- The upper plate of a planet carrier in a knee gear; it also holds the rotor's bearing and a magnet that shows the knee's angle.
- Datum: the plate's face toward the planets, and the gear's axis.
- Planet pins: three, 4 mm in diameter, at radius 15.75, already fixed at their other end.
- Planet hubs: 10.2 across, standing 0.6 past the datum face.
- Carrier posts: M2.5 threads at radius 17.5, midway between the pins.
- Rotor bearing: 15 × 21 × 3.5, thin rings.
- Magnet: a ring 42 × 45 × 2, facing away from the planets.
- The rotor's web turns 4.4 above the datum.
- Load: 18 N m through the carrier, so 381 N a pin, half of it here.
- The gears need grease after assembly.
- 2,000 a year.

Height is what is short: 4.4 mm to the rotor. The plate is 4 thick, which is the bearing's 3.5 plus a ledge of 0.5 under its outer ring, and it leaves 0.4 of air.

Aluminium is chosen because steel beside the ring magnet would short its field; 7075 also keeps it light and strong. Bearing seat and magnet seat open to the same side, so they are turned in one set-up and run true to each other.

- The bearing's bore is 21.02 and the magnet's step 41.96, both with play for adhesive, so the thin ring is not squeezed.
- Pin holes are 4.02: the plate slips over three fixed pins. Each carries 190 / (4 × 3.3) = 14 MPa.
- Recesses 10.8 across and 0.7 deep take the planet hubs with 0.1 of end play. They are deeper than the bearing's ledge and reach 0.16 into its seat, which opens three slits 2.1 wide. The hubs still clear the outer ring by 0.15, but adhesive could run through and stick them: put it only on the half of the ring toward the rotor, so that the seat's edge wipes the excess off on that side.
- Three countersunk screws sit flush under the rotor.
- Six holes of 6.5 save mass and let grease in.

CAD program (build123d, mm):

```python
"""Carrier plate. Z is the gear's axis; the face toward the planets lies at z = 14.2, and the magnet's side is up."""

from math import cos, radians, sin
from build123d import *

MODULE = 0.5
SUN_TEETH = 18
PLANET_TEETH = 45
PLANET_R, PLANET_ANGLES = MODULE * (SUN_TEETH + PLANET_TEETH) / 2, (0, 120, 240)
GEAR_Z = 7
GEAR_W = 7
END_PLAY = 0.1
PLANET_BOSS, PLANET_RECESS = 0.7, 10.8  # the hub is longer than its needle bearing, and runs in recesses of carrier and plate
NEEDLE_BEARING_BORE = 4  # shaft diameter, inside the needles
NEEDLE_BEARING_OD = 8  # outside diameter, once pressed in
NEEDLE_BEARING_L = 8  # width
CAGE = (NEEDLE_BEARING_BORE, NEEDLE_BEARING_OD, NEEDLE_BEARING_L)
UPPER_BEARING = (15, 21, 3.5)
PRESS = 0.02
BOND = 0.04
CARRIER_D = 43.5
CARRIER_SCREW_R = 17.5
PLATE_HOLE, PLATE_HOLE_R, PLATE_HOLE_ANGLES = 6.5, 16.2, range(30, 360, 60)
PLATE_Z = GEAR_Z + GEAR_W + 2 * END_PLAY
PLATE_T = 4
KNEE_MAGNET = (42, 45, 2)
PLATE_TOP = PLATE_Z + PLATE_T
UPPER_BEARING_Z = PLATE_TOP - UPPER_BEARING[2]
LOW = (Align.CENTER, Align.CENTER, Align.MIN)


def polar(r, angle):
    return r * cos(radians(angle)), r * sin(radians(angle))


def spots(r, angles, z=0):
    return [(*polar(r, a), z) for a in angles]


def lathe(*points):
    """A half section through (radius, z) points, to be turned about Z."""
    with BuildSketch(Plane.XZ) as section:
        with BuildLine():
            Polyline(*points, close=True)
        make_face()
    return section.sketch


def plate_section():
    bore, step, ledge = (UPPER_BEARING[1] + BOND / 2) / 2, (KNEE_MAGNET[0] - BOND) / 2, PLATE_TOP - KNEE_MAGNET[2]
    return [(bore - 0.8, PLATE_Z), (CARRIER_D / 2, PLATE_Z), (CARRIER_D / 2, ledge), (step, ledge), (step, PLATE_TOP - 0.3), (step - 0.3, PLATE_TOP), (bore + 0.3, PLATE_TOP),
            (bore, PLATE_TOP - 0.3), (bore, UPPER_BEARING_Z), (bore - 0.8, UPPER_BEARING_Z)]


with BuildPart() as plate:
    revolve(lathe(*plate_section()), Axis.Z)
    with Locations(*spots(PLANET_R, PLANET_ANGLES, PLATE_Z)):
        Hole((CAGE[0] + PRESS) / 2)
        Cylinder(PLANET_RECESS / 2, PLANET_BOSS, align=LOW, mode=Mode.SUBTRACT)
    with Locations(*spots(PLATE_HOLE_R, PLATE_HOLE_ANGLES, PLATE_Z)):  # lightening; grease goes in here
        Hole(PLATE_HOLE / 2)
    with Locations(*spots(CARRIER_SCREW_R, [a + 60 for a in PLANET_ANGLES], PLATE_TOP)):
        CounterSinkHole(1.45, 2.8, counter_sink_angle=90)

result = plate.part
```
